Behind the viewing window of a battery fuse, something clear has to roof the chamber where the arc burns.

Requirements, with positions from the window's centre:
- The window in the outer plate is 12.2 x 8.2 mm with round ends. The chamber behind has that outline plus a round-ended channel, 28 x 4 mm, along x.
- Cover the whole chamber and lap it by at least 1.5 mm, so that the arc never meets the outer plate.
- It is cemented in a recess in that plate, 0.2 mm larger all round and up to 0.4 mm deep. The plate also has four 2.4 mm rivet holes at (±10.8, ±7.1); the recess must stay clear of them.
- Gas pressure of up to 5 bar, towards the window.
- Arc heat and hot metal droplets for an instant; about 150 °C in service.
- A melted strip 1.5 mm wide must be plain to see through it.
- 400,000 a year.

It must be clear and survive an arc, which rules out plastics. Natural mica does both, and splits to thickness. A steel-rule die then cuts the outline, so it has no holes and its corners have 2 mm radii.

The pane is 32 x 12.2 mm: 2 mm past the channel at each end and 2 mm past the window at each side. A plain rectangle of that size would reach 6.1 mm from the axis, but the rivet holes begin at 5.9. So the long sides taper from 12.2 mm at x = ±4 to 7 mm at the ends, which leaves about 1 mm of plate between recess and hole.

Thickness is 0.35 mm, with 0.05 mm of the recess left for cement. Across the window, 5 bar gives 0.49 x 0.5 x (8.2 / 0.35)² = 134 MPa. That is a high stress for a split mineral, so samples need a pressure test.

CAD program (OpenSCAD, mm):

```openscad
// Pane.

$fn = 96;

ELEMENT_L = 28;
WINDOW_W = 8.2;
PANE_T = 0.35;  // bears 5 bar across the window
PANE_LAP = 2;
PANE_R = 2;
PANE_SIDE_L = 8;  // tapered to pass between the rivets
PANE_END_W = 7;

// A closed outline from the corners of its +x half.
function both_ends(half) = concat(
    half,
    [for (i = [len(half) - 1 : -1 : 0]) [-half[i].x, half[i].y]]
);

function pane_corners() =
    let (
        end = [ELEMENT_L / 2 + PANE_LAP, PANE_END_W / 2],
        side = [PANE_SIDE_L / 2, WINDOW_W / 2 + PANE_LAP]
    )
    both_ends([[side.x, -side.y], [end.x, -end.y], end, side]);

module pane() {
    linear_extrude(height = PANE_T)
        offset(r = PANE_R)
            offset(delta = -PANE_R)
                polygon(pane_corners());
}

pane();
```
